A 68 kg sea buoy is craned out by two of these, 48 a year in all, each rated for 3 kN upwards and exposed to salt water and knocks. Measured from the buoy's axis and the deck's top, one end stands on the deck at radius 198 mm, over an M6 screw from below that enters 13 mm; the other lies on the outside of the hull, which leans inwards 8° going up, where two M5 screws from inside come through at radii 247.8 and 250 mm, 39 and 54 mm below the deck, and enter 7 mm. Above it a 75 mm cylinder, pivoted at radius 148 mm and 99 mm above the deck, must be free to tip down to 15° above level, and a sling hook needs an opening at least 25 mm wide. The slings hang from a spreader 800 mm long, so they lean outwards past the cylinder.

The eye has to bridge the hull's corner, take a hook and stay low. A single bent bar does this with no welds to corrode: 12 mm stainless 316, bent once to a hook shape, then drilled and tapped in a jig.

The short leg stands upright on the deck. The long one follows the 8° side, so it seats along its length. A 22 mm bend radius on the centreline leaves 32 mm between the legs at the bend and puts the crown 72 mm above the deck. The cylinder overhead can then tip to about 9° before it touches.

All threads are blind and entered from inside, so no screw head shows: M6, 15 mm deep, in the foot, and two M5, 8 mm deep, in the side leg. If the foot screw took the whole 3 kN, it would see 3000 / 20.1 = 149 MPa. The slings' lean adds to the bending, so bending at the crown is settled by a proof pull that leans out as they do.

CAD program (CadQuery, mm):

```python
"""Lifting eye. Heights count from the waterline, 410 below the deck's top; a slant counts from there along the hull's side."""

import math
import cadquery as cq


def sin(degrees):
    return math.sin(math.radians(degrees))


def cos(degrees):
    return math.cos(math.radians(degrees))


def tan(degrees):
    return math.tan(math.radians(degrees))


HULL_R = 300
LEAN = 8
DECK_Z = 410
EYE_BAR = 12
EYE_BEND_R = 22
EYE_LEG_R = 198  # where the short leg stands on the deck
EYE_END = 348  # slant at which the long leg ends
EYE_SCREWS = (359, 375)  # slants of two M5
EYE_SIDE_THREAD, EYE_FOOT_THREAD = 8, 15


def side_point(slant, out=0):
    """Radius and height of a point on the side, or so far outside it."""
    return (HULL_R - slant * sin(LEAN) + out * cos(LEAN), slant * cos(LEAN) + out * sin(LEAN))


def side_radius(z, out=0):
    return HULL_R - z * tan(LEAN) + out / cos(LEAN)


def on_side(slant, out=0):
    """A plane on the side whose z points out of the hull."""
    r, z = side_point(slant, out)
    return cq.Plane(origin=(r, 0, z), xDir=(0, 1, 0), normal=(cos(LEAN), 0, sin(LEAN)))


EYE_BEND_X = EYE_LEG_R + EYE_BEND_R
EYE_BEND_Z = (side_radius(0, EYE_BAR / 2 - EYE_BEND_R) - EYE_BEND_X) / tan(LEAN)


def bend_point(angle):
    return (EYE_BEND_X + EYE_BEND_R * cos(angle), EYE_BEND_Z + EYE_BEND_R * sin(angle))


path = (
    cq.Workplane("XZ")
    .moveTo(EYE_LEG_R, DECK_Z)
    .lineTo(EYE_LEG_R, EYE_BEND_Z)
    .threePointArc(bend_point((180 + LEAN) / 2), bend_point(LEAN))
    .lineTo(*side_point(EYE_END, EYE_BAR / 2))
)
foot = cq.Workplane("XY", origin=(EYE_LEG_R, 0, DECK_Z))

eye = foot.circle(EYE_BAR / 2).sweep(path)
eye = eye.cut(foot.circle(6 / 2).extrude(EYE_FOOT_THREAD))
for slant in EYE_SCREWS:
    eye = eye.cut(cq.Workplane(on_side(slant)).circle(5 / 2).extrude(EYE_SIDE_THREAD, both=True))

result = eye
```
